Carton dust falls on a telescopic column and would work its way down to the guide pads. This part closes the gap at the top of the fixed section, round the section that slides out of it.

- Fixed section: 163 mm square with 10 mm corner bevels. M6 threads lie at (±73, ±73) from its axis.
- Sliding section: 146 mm square, 10 mm bevels, anodised aluminium. Down the middle of each face, between the guide pads' tracks, a band 36 mm wide lies 0.5 mm deeper. It wanders by about 0.1 mm and must not be scratched.
- Spacer sleeves, 8 mm across and 4.2 mm high, stand on the threads and take the screws' clamping force.
- The part and its screw heads have 15 mm of height before the next section's rim comes down.
- It carries no load. 150 are needed a year.

A flat frame is enough. I choose acetal, which will not mark the anodised face if the two touch, and laser-cut it from 4 mm sheet, so there is no tool to pay for.

The opening is 146.8 mm across, which leaves 0.4 mm on each side. That is more than the section wanders, so the frame does not drag, and small enough to hold back carton dust and scraps. It does not seal against fine dust. Over the deeper bands the gap is 0.9 mm: scraps are still held back, but coarser dust gets in there too. There the frame as drawn falls short. The opening must get a tongue in the middle of each side, 35 mm wide and standing 0.5 mm inward, which reaches into the band and brings the gap back to 0.4 mm. The laser cuts the tongues along with the rest.

The outside is 164 mm, half a millimetre proud of the fixed section's four faces. The four holes are 8.2 mm, to pass the sleeves. As the sheet is 0.2 mm thinner than the sleeves are high, the screws tighten on steel and the plastic is not crushed. At the corners about 2 mm of material remains beside each hole.

CAD program (CadQuery, mm):

```python
"""Outer wiper."""

import cadquery as cq

COLUMN_BEVEL = 10
WIPER_T = 4
WIPER_SLEEVE_D = 8
OUTER = 163
MIDDLE = 146


def square(half, centre=(0, 0)):
    return [(centre[0] + a * half, centre[1] + b * half) for a, b in ((1, 1), (-1, 1), (-1, -1), (1, -1))]


def octagon(w, bevel):
    a, b = w / 2, w / 2 - bevel
    return [(a, -b), (a, b), (b, a), (-b, a), (-a, b), (-a, -b), (-b, -a), (b, -a)]


def ports(w):
    """The screw ports in a section's corners"""
    return square(w / 2 - 8.5)


wiper = (
    cq.Workplane("XY")
    .polyline(octagon(OUTER + 1, COLUMN_BEVEL - 1)).close()
    .polyline(octagon(MIDDLE + 0.8, COLUMN_BEVEL)).close()
    .pushPoints(ports(OUTER))
    .circle(WIPER_SLEEVE_D / 2 + 0.1)
    .extrude(WIPER_T)
)

result = wiper
```
